- Outer face of an aircraft's right tail fin, from the leading edge back to the hinge of its moving surface.
- Datum: the fin's upper front corner. The fin is 485 mm long. Its chord grows from 203 mm at the top to 296 mm at the root, where the nose lies 88 mm further forward.
- The hinge line is at 70% of the chord. A fabric hinge is glued along the outer face there.
- From the fin's middle plane to this face is 12.5 mm at the top and 17.6 mm at the root. A matching inner skin meets it along the nose, and both are glued to an 8 mm spruce rod inside it.
- Ribs stand at both ends and 240 mm down. A 4 mm plywood web is glued inside the face along its rear edge. Strips support the face at 30 and 50% of the chord, from the top to 362 mm down.
- Air load: 60 N on the whole fin, about 0.5 kPa.
- Sun, 0 to 40 °C. 60 a year; the shape may change after the first ten.

Sixty shallow shells a year, with a shape that may still change, suit vacuum forming in a single-sided tool. ABS forms easily and takes glue and paint; the paint keeps the sun off it.

The shell is half the fin's thickness, split along the nose, so it lifts straight out of the tool. After forming, a router trims the nose along the split, the ends and the rear edge. That edge stops 1 mm ahead of the hinge line and leaves the moving surface free.

The wall is 1 mm. Where strips support it, the widest flat part is 20% of 272 mm, or 54 mm. Under 0.5 kPa it bows by about 0.3 mm, which the fin can accept. Below the strips the face spans about 120 mm to the root rib, and its stiffness there is to be tested. The face has no openings, so the fabric hinge gets an unbroken strip to hold on to.

CAD program (build123d, mm):

```python
"""Right fin outer skin.

In the result x points forward, y up the fin and z outward, so the code's upper face is the outer one.
The fin's upper front corner lies at x = -1291, y = 0, z = 0.
"""

import math
from functools import cache
from build123d import *

BOND = 0.09  # each piece's share of a glue line
CLEARANCE = {3: 3.4, 4: 4.5, 5: 5.5, 6: 6.6}
WING_SKIN = 1
EDGE_LAND = 1.5  # half the thickness of a trailing edge
SEAT_Z = 8  # underside of a wing's centre section; not used for a fin
SPLIT_Y = 675
STRINGER = 5
STRINGER_BED = 0.195
ROD_BED = 0.13
END_GAP = 2.5
HINGE_GAP = 1
TAIL_FORM = (0.04, 0.09, 0.27, 0.07)
FIN_SPAN, FIN_TOP, FIN_ROOT = 485, (-1291, 203), (-1203, 296)  # nose and chord
RUDDER_HINGE = 0.7
RUDDER_HORN_Y = 446
SERVO_L = 40.4
SERVO_W = 20
SERVO_AXIS = 10.1
SERVO_MID = SERVO_AXIS - SERVO_L / 2
ARM = 22
LINK = 90
BAY_Y = -23
COVER_SCREWS = (52, 61)
BAY_OPENING = (62, 52, 3)
UP = (0, 0, 1)
SIDES = (1, -1)
STANDING = (Align.CENTER, Align.CENTER, Align.MIN)


def spot(place, *point):
    return (place * Pos(*point)).position


def corners(length, width):
    return [(i * length / 2, j * width / 2) for i in (-1, 1) for j in (-1, 1)]


class Surface:
    """A straight-tapered lifting surface along y. Each end is (y, x of the nose, chord, z of the trailing edge)."""

    def __init__(self, first, last, upper, lower, incidence=0, land=EDGE_LAND):
        self.first, self.last, self.form, self.land = first, last, {1: upper, -1: lower}, land
        self.aft, self.up = Vector(-1, 0).rotate(Axis.Z, incidence), Vector(0, 1).rotate(Axis.Z, incidence)
        self.sweep = (last[1] - first[1]) / (last[0] - first[0])

    def station(self, y):
        share = (y - self.first[0]) / (self.last[0] - self.first[0])
        return [a + (b - a) * share for a, b in zip(self.first[1:], self.last[1:])]

    def chord(self, y):
        return self.station(y)[1]

    def flat(self, y, back, high):
        """(x, z) of a point so far behind the nose and above the chord."""
        nose, chord, z = self.station(y)
        return Vector(nose, z - chord * self.aft.Y) + self.aft * back + self.up * high

    def point(self, y, share, high=0):
        x, z, _ = self.flat(y, share * self.chord(y), high)
        return Vector(x, y, z)

    def run(self, y, side, back, inset=0):
        """Height of the straight run over the chord."""
        slope = self.form[side][3]
        return side * (self.land + slope * (self.chord(y) - back) - inset * math.hypot(1, slope))

    def poles(self, y, side, inset=0, rim=0):
        nose, crest, straight, slope = self.form[side]
        chord = self.chord(y)
        return [(inset, side * rim), (inset, side * (nose * chord + self.land - (1.25 - 2 * slope) * inset)),
                *((back, self.run(y, side, back, inset)) for back in (crest * chord, straight * chord, chord - inset))]

    def height(self, y, side, share, inset=0):
        poles, back = self.poles(y, side, inset), share * self.chord(y)
        if back >= poles[3][0]:
            return self.run(y, side, back, inset)
        curve = [[sum(math.comb(3, k) * (t / 200) ** k * (1 - t / 200) ** (3 - k) * poles[k][i] for k in range(4)) for i in (0, 1)] for t in range(201)]
        (x0, z0), (x1, z1) = next(pair for pair in zip(curve, curve[1:]) if pair[1][0] >= back)
        return z0 + (z1 - z0) * (back - x0) / (x1 - x0)

    def depth(self, y, share):
        return self.height(y, 1, share) - self.height(y, -1, share)

    def middle(self, y, share):
        return self.point(y, share, (self.height(y, 1, share) + self.height(y, -1, share)) / 2)

    def on_skin(self, y, side, share, inset=0):
        return self.point(y, share, self.height(y, side, share, inset))

    def tangent(self, y, side, share, inset=0):
        """So deep under a skin: y along the skin's straight line, z outward."""
        ahead, origin, behind = (self.on_skin(y, side, share + step, inset) for step in (-0.01, 0, 0.01))
        line = self.on_skin(y + 100, side, share, inset) - origin
        normal = (ahead - behind).cross(line) * side
        return Location(Plane(origin, line.cross(normal), normal))

    def stringer_seat(self, y, side, share):
        """A stringer's seat under a skin, low enough for the stringer's edges at the surface's last end."""
        inset, tip = WING_SKIN + STRINGER_BED, self.last[0]
        seat = self.tangent(y, side, share, inset)
        edges = (self.on_skin(tip, side, share + way * STRINGER / 2 / self.chord(tip), inset) for way in SIDES)
        return seat * Pos(0, 0, min(Plane(seat).to_local_coords(edge).Z for edge in edges))

    def in_nose(self, y, diameter):
        """The middle of a rod that lies in the leading edge."""
        return self.point(y, (WING_SKIN + ROD_BED + diameter / 2 * math.hypot(1, self.sweep)) / self.chord(y))

    def flank(self, y, side, inset=0, rim=0):
        points = [self.flat(y, *pole) for pole in self.poles(y, side, inset, rim)]
        return [Edge.make_bezier(*points[:4]), Edge.make_line(*points[3:])]

    def half(self, y, side, inset=0):
        """A half section: the outside ends at the glue line, the inside runs past it."""
        edges = self.flank(y, side, inset, 0 if inset else BOND)
        low = side * (-1 if inset else BOND)
        rest = [edges[1] @ 1, self.flat(y, self.chord(y) - inset, low), *([self.flat(y, inset, low)] if inset else []), edges[0] @ 0]
        return [Plane.XZ.offset(-y) * edge for edge in edges + [Edge.make_line(a, b) for a, b in zip(rest, rest[1:])]]

    def section(self, y, inset=0):
        upper, lower = self.flank(y, 1, inset), self.flank(y, -1, inset)
        return Face(Wire([*upper, Edge.make_line(upper[1] @ 1, lower[1] @ 1), *lower[::-1]]))

    def body(self, side, inset=0, past=-BOND):
        """A ruled loft from end to end, whose straight runs are true planes."""
        ends = [self.half(y, side, inset) for y in (self.first[0] - past, self.last[0] + past)]
        nose, *runs = zip(*ends)
        flats = [Face(Wire.make_polygon([a @ 0, a @ 1, b @ 1, b @ 0])) for a, b in runs]
        return Solid(Shell([Face.make_surface_from_curves(*nose), *flats, *(Face(Wire(end)) for end in ends)]))

    def hinge(self, y, share):
        """On the hinge line in the upper face: x forward, y along it, z outward."""
        origin = self.on_skin(y, 1, share)
        line = (self.on_skin(y + 100, 1, share) - origin).normalized()
        normal = (origin - self.on_skin(y, 1, 1)).cross(line)
        return Location(Plane(origin, line.cross(normal), normal))

    def underside(self, y, share):
        """Under the hinge line in the lower face: x forward, y along it, z inward."""
        hinge, edge = Plane(self.hinge(y, share)), self.on_skin(y, -1, 1)
        normal = (self.on_skin(y, -1, share) - edge).cross(self.on_skin(y + 100, -1, 1) - edge).normalized()
        return Location(Plane(hinge.origin - normal * (hinge.origin - edge).dot(normal), hinge.y_dir.cross(normal), normal))


class Control:
    """A surface on a strip hinge, with the places of its horn and servo."""

    def __init__(self, surface, ends, share, horn_y):
        self.surface, self.ends, self.share = surface, ends, share
        self.hinge, self.under = surface.hinge(horn_y, share), surface.underside(horn_y, share)
        self.servo = self.under * Pos(LINK, 0, 0)
        self.ball = spot(self.hinge.inverse() * self.under, 0, 0, SERVO_W / 2 - ARM)

    def cut_x(self, y):
        """Where the fixed skins end."""
        return self.surface.on_skin(y, 1, self.share).X + HINGE_GAP

    def flat(self, side):
        return Plane(self.hinge if side > 0 else self.under)

    def on_flat(self, side, y, back=0):
        """On a skin's straight run, so far behind where the fixed skins end."""
        return self.flat(side).intersect(Axis((self.cut_x(y) - back, y, 0), UP))

    def spar_plane(self):
        a, b = (Vector(self.cut_x(y), y, 0) for y in self.ends)
        return Plane(a, b - a, (b - a).cross(Vector(UP)))


FIN = Surface((0, *FIN_TOP, 0), (FIN_SPAN, *FIN_ROOT, 0), TAIL_FORM, TAIL_FORM)
RUDDER = Control(FIN, (END_GAP, FIN_SPAN - END_GAP), RUDDER_HINGE, RUDDER_HORN_Y)
COVER_HOLES = [(SERVO_MID + x, BAY_Y + y) for x, y in corners(*COVER_SCREWS)]


def skin(surface, side, control=None, holes=(), lip=True):
    """A formed half shell, less its control surface and holes (x, y, diameter). Only a lower one has a servo bay."""
    with BuildPart() as shell:
        add(surface.body(side))
        add(surface.body(side, WING_SKIN, past=2), mode=Mode.SUBTRACT)
        if not lip:
            with Locations((surface.point(0, 1).X, 0, SEAT_Z + WING_SKIN)):
                Box(10, 3 * SPLIT_Y, 5, align=STANDING, mode=Mode.SUBTRACT)
        if control:
            a, b = control.ends[0] - END_GAP, control.ends[1] + END_GAP
            with BuildSketch(control.flat(side)):
                Polygon(*(tuple(control.flat(side).to_local_coords(control.on_flat(side, y, back)))[:2] for y, back in ((a, 0), (b, 0), (b, 150), (a, 150))), align=None)
            extrude(amount=100, both=True, mode=Mode.SUBTRACT)
        if control and side < 0:
            with BuildSketch(Plane(control.servo).offset(-3)):
                with Locations((SERVO_MID, BAY_Y)):
                    RectangleRounded(*BAY_OPENING)
            extrude(amount=6, mode=Mode.SUBTRACT)
            with Locations(*(control.servo * Pos(*hole) for hole in COVER_HOLES)):
                Hole(CLEARANCE[3] / 2, 3)
        for x, y, diameter in holes:
            with Locations((x, y, 0)):
                Hole(diameter / 2, 100)
    return shell.part


@cache
def make_left_fin_outer_skin():
    return skin(FIN, 1, RUDDER)


piece = make_left_fin_outer_skin()

with BuildPart() as twin:
    mirror(piece, about=Plane.XZ)

result = twin.part
```
